This tyre runs on a toy cart that measures distance by its wheels, so one turn should cover 95 to 96 mm of classroom floor. The hub's seat is 17.4 mm in diameter and 14 mm wide, with two ribs of 18.4 mm diameter, each 1.2 mm wide and starting 2.4 mm in from an edge; the tyre is stretched over them by hand, must not creep or come off, and should add as little mass as it can. It normally carries 0.3 N, and 14 N when a pupil leans on the cart; 200,000 are needed a year.

The distance fixes the diameter: 30.4 mm gives 95.5 mm a turn. A soft thermoplastic elastomer grips the floor, stretches over the hub and can be injection moulded in short cycles.

Two beads, each 2.4 mm wide, sit outside the hub's ribs, which keep them apart. Their bore is 16.9 mm, 0.5 under the seat, so they hold by their own tension. The outer edge of each bore opens out to 17.4 mm to start it on the hub.

Between the beads the tyre is hollow out to 23 mm, which saves about 1.6 cm³. To get the mandrel out, a bead must stretch from 16.9 to 23 mm, or 36%. The warm elastomer allows that only if both tread halves of the mould have drawn clear first.

The tread has two staggered rows of 20 grooves, 1.1 mm deep. A plain band 0.7 mm wide runs between them, where the mould parts, and it keeps the rolling diameter continuous.

The model, in CadQuery:

```python
"""Tyre. Hollow tyre about z, centred; two staggered rows of blocks beside a centre band."""

import cadquery as cq

PITCH = 8.0
WHEEL_W = 14.0
TYRE_D, SHOULDER_D, TYRE_FLAT = 30.4, 28.0, 7.0
CARCASS_D, CARCASS_SHOULDER_D = 28.2, 26.2
TREAD_BLOCKS, TREAD_GROOVE, TREAD_BAND, TREAD_DRAFT = 20, 2.3, 0.7, 1.0
TYRE_WALL, TYRE_ROOM_D = 2.4, 23.0  # hollow inside
TYRE_SQUEEZE, BEAD_EASE = 0.5, 0.8  # the beads are stretched onto the hub
HUB_D = 17.4

half, bead = WHEEL_W / 2, (HUB_D - TYRE_SQUEEZE) / 2

groove = (
    cq.Workplane("XZ")
    .moveTo(TYRE_D, 0)
    .lineTo(CARCASS_D / 2, 0)
    .lineTo(CARCASS_D / 2, TYRE_FLAT / 2)
    .tangentArcPoint((CARCASS_SHOULDER_D / 2, half), relative=False)
    .lineTo(TYRE_D, half)
    .close()
    .revolve(360, (0, 0, 0), (0, 1, 0))
    .intersect(
        cq.Workplane("XY", origin=(TYRE_D / 2, 0, TREAD_BAND / 2))
        .rect(PITCH, TREAD_GROOVE)
        .extrude(WHEEL_W, taper=-TREAD_DRAFT)
    )
)
upper = groove.val()
lower = upper.rotate(cq.Vector(0, 0, 0), cq.Vector(1, 0, 0), 180)

room = (
    cq.Workplane("XY")
    .cylinder(WHEEL_W - 2 * TYRE_WALL, TYRE_ROOM_D / 2)
    .edges("%CIRCLE")
    .fillet(TYRE_WALL)
)

tyre = (
    cq.Workplane("XZ")
    .moveTo(bead, 0)
    .lineTo(TYRE_D / 2, 0)
    .lineTo(TYRE_D / 2, TYRE_FLAT / 2)
    .tangentArcPoint((SHOULDER_D / 2, half), relative=False)
    .lineTo(HUB_D / 2, half)
    .lineTo(bead, half - BEAD_EASE)
    .close()
    .revolve(360, (0, 0, 0), (0, 1, 0))
    .mirror("XY", union=True)
    .cut(room)
)
tyre = tyre.cut(
    cq.Workplane("XY")
    .polarArray(0, 0, 360, TREAD_BLOCKS)
    .eachpoint(lambda loc: upper.moved(loc))
)
tyre = tyre.cut(
    cq.Workplane("XY")
    .polarArray(0, 180 / TREAD_BLOCKS, 360, TREAD_BLOCKS)
    .eachpoint(lambda loc: lower.moved(loc))
)

result = tyre
```
